- Job: the lid on top of a robot arm's elbow, in public view. It covers a motor and a loop of cables.
- Datum: the housing's milled top face, and the centre of its 86 × 135 mm opening, y along the long side.
- Fixing: M4 threads in the housing on a 78 × 122 mm rectangle.
- Sealing: a foam strip 1.5 mm thick and 3 mm wide runs under the edge and should be squeezed to 1 mm, however the screws are tightened.
- Motor: its round tail, 37 mm across, stands at y = +24 and rises 19 mm above the face.
- Room: the housing's top is about 100 mm wide. The lid swings with the elbow past the end of the upper arm, so it must stay within 123 mm of the elbow's axis, which runs crosswise at y = +14, 72 mm below the face. That leaves 50 mm of height in the middle, but only 15 mm at y = -73.
- Loads: only knocks and daily wiping, no edges that catch a cloth.
- Quantity: 400 a year.

Nothing bears on this lid, so it is a shell that has to look clean, clear the motor and seal. I mould it in white ABS with a 2.5 mm wall and 2° of draft outside.

The motor sets the height. The cap is 23 mm high, which leaves 20.5 mm inside over a tail of 19 mm. Only the middle needs that height, so a 15 mm bevel runs all round the top, and its edges are rounded for wiping. The bevel also keeps the lid within 119 mm of the elbow's axis, 4 mm clear of the upper arm; without it, the top edge at the -y end would reach 128 mm and strike. The outline is 97 × 146 mm with 20 mm corners.

Four screw bosses run down through the shell and end in 7.5 mm feet, 1 mm below the rim. The feet stand on the metal and take the screws' load, so the foam is always squeezed to 1 mm and the rim isn't bent. The screw heads sit at the bottom of 7.8 mm wells, 4 mm above the metal. The wells widen upward, so that the tool's cores draw out.

CAD program (CadQuery, mm):

```python
"""Elbow cap."""

import cadquery as cq

CLEAR = {3: 3.4, 4: 4.5, 5: 5.5, 6: 6.6, 8: 9, 10: 11}
SINK = {3: 6.2, 4: 7.8, 5: 9.5, 6: 11, 8: 14.5}
CAP_SIZE = (97, 146)
CAP_SCREWS = (78, 122)
CAP_HIGH = 23
CAP_CORNER, CAP_BEVEL, CAP_SCREW = 20, 15, 4
COVER_WALL = 2.5
GASKET_GAP = 1
COVER_SEAT = 4


def cover_body(wall=0):
    """The cover as one solid; with a wall, the room under it."""
    outline = (
        cq.Sketch()
        .rect(CAP_SIZE[0] - 2 * wall, CAP_SIZE[1] - 2 * wall)
        .vertices()
        .fillet(CAP_CORNER - wall)
        .reset()
    )
    return (
        cq.Workplane("XY", origin=(0, 0, GASKET_GAP))
        .placeSketch(outline)
        .extrude(CAP_HIGH - GASKET_GAP - wall, taper=2)
        .faces(">Z")
        .edges()
        .chamfer(CAP_BEVEL - 0.6 * wall)
        .edges()
        .filter(lambda e: e.Center().z > GASKET_GAP + 0.1 and abs(e.startPoint().z - e.endPoint().z) < 0.01)
        .fillet(min(CAP_BEVEL, 5) - wall / 2)
    )


def screw_cones(z, radius, high):
    """Cones at the screws that stand on z and widen upwards."""
    cone = cq.Solid.makeCone(radius, radius + high / 57, high)
    return (
        cq.Workplane("XY", origin=(0, 0, z))
        .rarray(*CAP_SCREWS, 2, 2)
        .eachpoint(lambda place: cone.moved(place), True)
    )


boss = SINK[CAP_SCREW] / 2 + 2
room = cover_body(COVER_WALL).cut(screw_cones(GASKET_GAP, boss, CAP_HIGH))
feet = (
    cq.Workplane("XY")
    .rarray(*CAP_SCREWS, 2, 2)
    .circle((SINK[CAP_SCREW] - 0.3) / 2)
    .extrude(GASKET_GAP)
)

# The wells and holes of the cover's screws
wells = screw_cones(COVER_SEAT, SINK[CAP_SCREW] / 2, CAP_HIGH)
holes = screw_cones(0, CLEAR[CAP_SCREW] / 2, COVER_SEAT)

result = cover_body().cut(room).union(feet).cut(wells).cut(holes)
```
